This is the main cover of a driverless forklift's body: front, flanks and shoulders. Datum: y forward from the rear bulkhead, z from the floor.

- Bulkhead outline: 872 mm wide, top at z = 908, corners R75; low side ears rise to z = 245.
- Side frames: outer faces 865 mm apart at the rear, closing 3° a side forward. M6 threads: four per side behind a door, one at z = 225.
- Nose room: to y = 420, down to z = 190.
- Apron in front: 596 mm wide, to z = 250.
- A separate top cover, 448 mm wide, fills the middle above z = 722.
- Service access each side: 222 × 494 mm.
- Two corner lights, 50 × 215 mm; two stop buttons on the shoulders, 22.5 mm holes.
- 5 to 40 °C, knocks, visible. It comes off forward.
- 300 a year.

The surface curves both ways at brow and corners, so folded sheet cannot make it. An injection mould this large is too dear for 300 a year. ABS sheet, vacuum formed over one tool and painted, gives the shape, and ABS takes knocks without shattering.

The flanks and the roof lean 3°, following the side frames. The same slope frees the part from its tool and lets it slide forward off the truck. The wall is 3.5 mm, which fills the step between frames and bulkhead. Generous radii, 170 mm at the brow and 75 mm at the corners, ease the sheet's thinning there, but don't prevent it. Drawn 0.4 m deep over a base of 0.87 × 0.72 m, 0.63 m² of sheet becomes about 1.6 m², 2.6 times as much, so it must start at least 9 mm thick to leave 3.5 mm on average.

All openings are routed or drilled afterwards: hatches, light windows, button holes and the notches for apron, top cover and ears. Seams of 2 mm hide small differences.

ABS grows about 0.08 mm per metre and degree. Over the 465 mm between the screws farthest apart on a flank, and 20 °C, that is 0.7 mm, so the M6 screws pass through 8 mm holes.

The part in build123d (millimetres):

```python
"""Shell. z is up from the floor; the nose points to -y, and the bulkhead's front face lies at y = -44."""

import functools
import math
from build123d import *

SIDES = (-1, 1)
NOSE_Y, BACK_Y, SHELL_HALF, SHELL_LOW, SHELL_TOP = -442, -45, 436, 190, 908
CROWN_R, BROW_R, CORNER_R, DRAFT, SHELL_WALL = 2000, 170, 75, 3, 3.5
TOP_HALF = 224
TOP_LOW = 722
SEAM = 2
BUTTON_HOLE = 22.5  # IEC 60947-5-1, 22 mm
SHOULDER_Y, SHOULDER_TILT = -175, 35
LENS_X = 376
LENS_W = 50
LENS_V = 350
LENS_L = 215
LENS_R = 9
HATCH_Y, HATCH_Z, HATCH_R = (-258, -36), (290, 784), 60
DOOR_SCREWS = [(y, z) for y in (-270, -24) for z in (365, 625)]
SHELL_SCREW = (-262, 225)
FLANK_CUT = [(-235, SHELL_LOW - 12), (-175, 245), (20, 245), (20, SHELL_LOW - 12)]
APRON_HALF = 298
APRON_Z = (66, 250)
UP = (0, 0, 1)


def sin(a):
    return math.sin(math.radians(a))


def cos(a):
    return math.cos(math.radians(a))


def tan(a):
    return math.tan(math.radians(a))


def at(x, y, z, way=UP):
    """A place whose z points along way."""
    return Plane((x, y, z), z_dir=way).location


def drill(places, d, depth):
    """Holes that run from each place against its z."""
    with Locations(*places):
        Cylinder(d / 2, depth, align=(Align.CENTER, Align.CENTER, Align.MAX), mode=Mode.SUBTRACT)


def outline(*corners):
    """A closed face through corners (u, v) or (u, v, radius)."""
    with BuildSketch() as sketch:
        Polygon(*[c[:2] for c in corners], align=None)
        for c in corners:
            if len(c) > 2:
                fillet(sketch.vertices().sort_by_distance((*c[:2], 0))[0], c[2])
    face = sketch.face()
    return face if face.normal_at().Z > 0 else -face


def push(plane, face, span, mode=Mode.ADD):
    """Extrudes a face that is drawn on plane between two distances from it."""
    extrude(plane.offset(span[0]) * face, span[1] - span[0], dir=plane.z_dir, mode=mode)


SLOPE = Plane((0, 0, 0), x_dir=(1, 0, 0), z_dir=(0, -1, 1))  # the lens windows are trimmed along this plane's z
STEEP = Plane((0, 0, 0), x_dir=(1, 0, 0), z_dir=(0, -cos(60), sin(60)))  # and the brow along this one's


def flank(side, out=0):
    """A place on the shell's drafted side, or out from it, with y = 0 at the shell's rear edge."""
    return Pos(side * SHELL_HALF, BACK_Y, 0) * Rot(0, 0, -side * DRAFT) * Pos(side * out, 0, 0)


def shoulder(side):
    """The place of the stop button on the shell's rounded top edge."""
    back = BACK_Y - SHOULDER_Y
    x, z = SHELL_HALF - back * tan(DRAFT) - CORNER_R / cos(DRAFT), SHELL_TOP - (back - 30) * tan(DRAFT) - CORNER_R / cos(DRAFT)
    normal = Vector(side * sin(SHOULDER_TILT), -tan(DRAFT) * (sin(SHOULDER_TILT) + cos(SHOULDER_TILT)), cos(SHOULDER_TILT)).normalized()
    face = min(shell_form(0).faces(), key=lambda f: f.distance_to(Vector(side * x, SHOULDER_Y, z) + normal * CORNER_R))
    point = face.closest_points(Vector(side * x, SHOULDER_Y, z) + normal * (CORNER_R + 10))[0]
    way = face.normal_at(point)
    return Plane(point, x_dir=way.cross(Vector(side, 0, 0)), z_dir=way).location


def swept(inset, nose, top, brow_r, slope, low, lean=0):
    """Adds the crowned front, the brow and the top, wider and deeper than any cover."""
    front, rear, roof = nose + inset + (brow_r - inset) * (1 - tan(45 - lean / 2)), 150, top - inset / cos(slope)
    side = outline((front - (roof - low) * tan(lean), low), (rear, low), (rear, roof + (rear - BACK_Y) * tan(slope)), (front, roof + (front - BACK_Y) * tan(slope), brow_r - inset))
    axis = Axis((0, nose + CROWN_R, 0), UP)
    revolve((Plane.YZ * side).rotate(axis, -25), axis, 50)


@functools.cache
def shell_form(inset, low=100, back=0):
    """The shell's outer body, or the body that lies inset under it."""
    with BuildPart() as form:
        swept(inset, NOSE_Y, SHELL_TOP, BROW_R, DRAFT, low)
        half = [(SHELL_HALF - inset / cos(DRAFT) + (y - BACK_Y) * tan(DRAFT), y) for y in (-600, back)]
        push(Plane.XY, outline(*half, *[(-x, y) for x, y in half[::-1]]), (0, 1000), Mode.INTERSECT)
        flanks = [f for f in form.faces().filter_by(GeomType.PLANE) if abs(f.normal_at().X) > 0.9]
        fillet([e for f in flanks for e in f.edges() if e.center().Z > low + 1 and e.center().Y < back - 1], CORNER_R - inset)
    return form.part


def top_notch():
    """The shell's opening for the top cover, seen from above and in front."""
    def seen(y, z, x=None):
        return (TOP_HALF + SEAM - (z - TOP_LOW) * tan(DRAFT) if x is None else x, STEEP.to_local_coords(Vector(0, y, z)).Y)

    crown = CROWN_R - math.sqrt(CROWN_R**2 - TOP_HALF**2)
    brow_z = SHELL_TOP - BROW_R - (BACK_Y - NOSE_Y - BROW_R) * tan(DRAFT)
    edge = [seen(NOSE_Y + crown, TOP_LOW - SEAM), seen(NOSE_Y + crown + BROW_R * (1 - cos(60)), brow_z + BROW_R * sin(60)), seen(BACK_Y + 12, SHELL_TOP)]
    left = [(-u, v) for u, v in edge]
    with BuildSketch() as notch:
        with BuildLine():
            ThreePointArc(left[0], seen(NOSE_Y, TOP_LOW - SEAM, 0), edge[0])
            Polyline(*edge, *left[::-1])
        make_face()
        fillet(notch.vertices().group_by(Axis.Y)[0], 8)
    return notch.face()


def lens_outline(side, grow=0, v=LENS_V):
    with BuildSketch() as window:
        with Locations((side * LENS_X, v)):
            RectangleRounded(LENS_W + 2 * grow, LENS_L + 2 * grow, max(LENS_R + grow, 1))
    return window.face()


def apron_notch():
    x, top = APRON_HALF + SEAM, APRON_Z[1] + SEAM
    return outline((-x - 16, SHELL_LOW - 12), (x + 16, SHELL_LOW - 12), (x, SHELL_LOW + 12, 20), (x, top, 8), (-x, top, 8), (-x, SHELL_LOW + 12, 20))


def flank_notch():
    return outline(FLANK_CUT[0], (*FLANK_CUT[1], 30), *FLANK_CUT[2:])


def side_opening(y, z, r, small):
    """Door, frame and hatch follow the brow at their upper front corner."""
    return outline((y[0], z[0], small), (y[1], z[0], small), (y[1], z[1], small), (y[0], z[1], r))


def side_plane(side):
    """A side of the shell is trimmed square to the other one, on which it then lies."""
    return Plane(flank(side) * Rot(0, 0, 2 * side * DRAFT) * Plane.YZ.location)


with BuildPart() as shell:
    add(shell_form(0))
    add(shell_form(SHELL_WALL, 50, 20), mode=Mode.SUBTRACT)
    split(bisect_by=Plane.XY.offset(SHELL_LOW))
    split(bisect_by=Plane.XZ.offset(-BACK_Y))
    push(STEEP, top_notch(), (700, 1000), Mode.SUBTRACT)
    push(Plane.XZ, apron_notch(), (380, 500), Mode.SUBTRACT)
    for side in SIDES:
        for window in (side_opening(HATCH_Y, HATCH_Z, HATCH_R, 15), flank_notch()):  # hatch
            push(side_plane(side), window, (-50, 50), Mode.SUBTRACT)
        push(SLOPE, lens_outline(side), (600, 1000), Mode.SUBTRACT)
        drill([flank(side, 1) * at(0, y, z, (side, 0, 0)) for y, z in (*DOOR_SCREWS, SHELL_SCREW)], 8, 10)  # room to grow with heat
        drill([shoulder(side) * Pos(0, 0, 2)], BUTTON_HOLE, 12)

result = shell.part
```
